- Job: the fixed half of a padlock point on a fused busway switch. A shackle through this part and a tab on the handle keeps the handle at OFF.
- Datum: the handle's pivot axis and the outer face of the end plate (z = 0); y runs away from the door.
- It stands on the end plate, which is flat steel 2.28 mm thick. Free area: x from −100 to −57, y from −40 to +65.
- The handle's tab has its outer face at x = −53.1 at OFF, and swings away from this part toward ON.
- The tab's 8 mm hole lies on a line parallel to x, at y = −16 and z = 22. Shackles are 6 mm thick.
- Load: someone pulls the locked handle toward ON with 13.95 N m. At 52 mm from the axis that is 268 N on the shackle, toward the door.
- People may also pry at the padlock. Indoor use.
- One per switch, 2,000 switches a year.

An angle does this job: a foot on the end plate and an upright with the hole. I cut it by laser from 2.28 mm S355, bend it once at 3.5 mm inside radius and zinc plate it. The stronger steel is there for prying, which has no set limit.

The upright's face is at x = −61, 7.9 mm from the handle's tab. Its hole is 8 mm for the 6 mm shackle, with 6 mm of steel above it and 5 mm at the side that the shackle pulls on.

Two 4 mm rivets hold the foot, 10 mm apart. The pull acts 17 mm to one side of their middle, so the nearer rivet takes 268 / 2 + 268 × 17 / 10 = 590 N, or 47 MPa in shear. The pull also tips the bracket toward the door. The foot reaches 16 mm ahead of the rivets, which keeps their tension to 268 × 22 / 16 = 369 N between them.

The part in build123d (millimetres):

```python
"""Lockout bracket. Here the handle's pivot axis is at x = -20, y = 85; z = 0 is the end plate's outer face."""

from build123d import *

PLATE = 2.28
PLATE_RADIUS = 3.5
PLAY = 0.2
HEIGHT = 316
BOTTOM = 34
TOP = BOTTOM + HEIGHT
ROOF = TOP + PLATE
PADLOCK_D, PADLOCK_Y, PADLOCK_Z = 8, 69, ROOF + 22
LOCKOUT_X, LOCKOUT_RIVETS = -81, [(-94, 76), (-104, 76)]


def outline(*corners):
    """A closed outline; a corner is (x, y), or (x, y, radius)."""
    with BuildSketch() as sketch:
        Polygon(*[c[:2] for c in corners], align=None)
        for x, y, radius in (c for c in corners if len(c) == 3):
            fillet(sketch.vertices().sort_by_distance((x, y, 0))[0], radius)
    face = sketch.face()
    return face if face.normal_at().Z > 0 else -face


def fold(plane, path, t, length, radius=None):
    """Adds bent sheet: path is its middle line on the plane, radius the inside one (or one for each bend)."""
    radii = radius if isinstance(radius, list) else [radius or t] * (len(path) - 2)
    points, corners = [Vector(p) for p in path], []
    for way in (1, -1):  # out along one face, back along the other
        normals = [(b - a).normalized().cross(Vector(0, 0, 1)) for a, b in zip(points[::way], points[::way][1:])]
        for point, a, b, r in zip(points[::way], normals[:1] + normals, normals + normals[-1:], [0, *radii, 0][::way]):
            x, y, _ = point + (a + b) * t / 2 / (1 + a.dot(b))
            corners.append((x, y, r + t * (a.cross(b).Z > 0)) if r else (x, y))
    extrude(plane * outline(*corners), amount=length, dir=plane.z_dir)


x = LOCKOUT_X - PLATE / 2
with BuildPart() as bracket:
    fold(Plane.XZ.offset(9 - PADLOCK_Y), [(x - 28, PLATE / 2), (x, PLATE / 2), (x, 32)], PLATE, -28, PLATE_RADIUS)
    fillet(bracket.edges().filter_by(Axis.X).group_by(Axis.Z)[-1], 6)
    with Locations(Plane.YZ.offset(x)), Locations((PADLOCK_Y, PADLOCK_Z - ROOF)):
        Hole(PADLOCK_D / 2, PLATE)
    with Locations(*LOCKOUT_RIVETS):
        Hole((4 + PLAY) / 2)

result = bracket.part
```
